The pump of a pool cleaner needs its impeller. It lifts water straight up through a round throat of 78 mm bore: at least 250 L/min against about 4 kPa.

The upright motor shaft turns at 2,900 rpm, anticlockwise seen from above, and can spare 0.16 N m. It is 8 mm thick with a flat that leaves 7 mm, and has an M4 thread in its end. Taking that end as zero, the flat runs down 15 mm, the shaft seal's housing ends 23 mm below, and fixed guide vanes begin 8.6 mm above; the screw's head, 3.1 mm high, has to fit under them. The throat begins 15 mm below. The water is chlorinated and comes filtered. 30,000 a year.

Much water at little pressure calls for an axial impeller. At 36 mm of pitch and 48 turns a second the blades advance 1.74 m/s. Over the 4,200 mm² between hub and tip that is 440 L/min without slip, so the 250 asked for leaves room for losses; the real flow has to be tested.

Three blades, each spanning 45°, don't overlap from above. The mould therefore opens straight along the shaft, with its parting face climbing along the blades. Glass-filled polypropylene is stiff and takes up hardly any water.

The blades are 75 mm across, which leaves 1.5 mm at the throat. Measured along the shaft, they taper from 4.3 mm at the root to 2 mm at the tip, and they thin toward both edges. The 16 mm hub has a bore with a flat that carries the torque, a lead-in below, and a 3 mm roof that the M4 screw clamps on the shaft's end. Turning anticlockwise, the water's drag tightens that screw.

The model, in CadQuery:

```python
"""Impeller. z points up; the shaft's end, from which the brief measures, lies at z = 253."""

from math import cos, pi, radians, sin, sqrt, tan
import cadquery as cq


def lean(height, angle):
    """What a drafted wall gives way over its height."""
    return abs(height) * tan(radians(angle))


THROAT_D = 78
PUMP_SHAFT = 8
PUMP_FLAT = 7
IMPELLER_Z, IMPELLER_GAP, BLADES, BLADE_PITCH, BLADE_ARC = (239, 256), 1.5, 3, 36, 45


def blade_z(angle):
    return IMPELLER_Z[0] + 4 + BLADE_PITCH * angle / 360


def blade():
    """A strip of a left-hand screw that thins toward its tip and both edges. It pumps upward when it turns anticlockwise from above, which tightens its screw."""
    tip = THROAT_D / 2 - IMPELLER_GAP
    corners = [(6.5, -2.2), (tip, -1), (tip, 1), (6.5, 2.2)]
    rows = [(BLADE_ARC * k / 6, 0.4 + 0.6 * sin(pi * k / 6)) for k in range(7)]
    wires = [
        cq.Wire.makePolygon(
            [cq.Vector(r * cos(radians(a)), -r * sin(radians(a)), blade_z(a) + h * full) for r, h in corners],
            close=True,
        )
        for a, full in rows
    ]
    return cq.Workplane(obj=cq.Solid.makeLoft(wires))


def make_impeller():
    low, high = IMPELLER_Z
    impeller = (
        cq.Workplane("XZ")
        .polyline([(0, low), (7.9, low), (8, low + 3.5), (7.87, high - 1.5), (6.5, high), (0, high)])
        .close()
        .revolve(360, (0, 0, 0), (0, 1, 0))
    )
    for k in range(BLADES):
        impeller = impeller.union(blade().rotate((0, 0, 0), (0, 0, 1), 360 * k / BLADES))

    bore_r = PUMP_SHAFT / 2 + 0.05
    flat_x = PUMP_FLAT + 0.05 - PUMP_SHAFT / 2
    flat_y = sqrt(bore_r**2 - flat_x**2)
    bore = (
        cq.Workplane("XY", origin=(0, 0, low))
        .moveTo(flat_x, flat_y)
        .threePointArc((-bore_r, 0), (flat_x, -flat_y))
        .close()
        .extrude(high - low - 3)
    )
    entry_r = (PUMP_SHAFT + 2) / 2
    lead_in = cq.Solid.makeCone(entry_r, entry_r - lean(6.5, 5), 6.5, cq.Vector(0, 0, low), cq.Vector(0, 0, 1))
    screw_hole = cq.Solid.makeCone(4.2 / 2, 4.2 / 2 + lean(3, 2), 3, cq.Vector(0, 0, high), cq.Vector(0, 0, -1))
    return impeller.cut(bore).cut(cq.Workplane(obj=lead_in)).cut(cq.Workplane(obj=screw_hole))


result = make_impeller()
```
